- Sits between a lithium pouch cell and the circuit board above it in a small flying toy. It stops the cell rattling and keeps it off the board.
- Datum: the middle of the cell's top face.
- Cell: 17.5 mm wide; its top is flat from 9.5 mm ahead of the datum to 12.6 mm behind it.
- Board: underside 2.2 mm above the datum, with small components hanging from it beside the pad.
- The cell may swell by up to 1 mm with age, and the pad must give way.
- It has to stay on the board while the board is lowered into place.
- Needed: 100,000 a year.

A soft pad that fills a flat gap needs no mould. It is cut from self-adhesive foam strip with a steel-rule die, and the adhesive holds it to the board during assembly.

The foam is 3 mm thick and is squeezed to 2.2 mm, or 27 %, so it presses on the cell. If the cell swells by 1 mm, 1.2 mm of thickness is left and the foam still yields.

The pad measures 17 x 6.5 mm. That fits on the flat part of the cell's top and covers about a quarter of the cell, which leaves the rest of the board's underside free for components. The corners have a 1 mm radius.

The model, in OpenSCAD:

```openscad
// Foam pad, before it is squeezed. The origin is the middle of its underside, which rests on the cell 3 mm behind the datum; x points backward.

$fn = 96;

foam = [17, 6.5, 3];
foam_r = 1;

linear_extrude(foam[2])
    offset(r = foam_r)
        square([foam[0] - 2 * foam_r, foam[1] - 2 * foam_r], center = true);
```
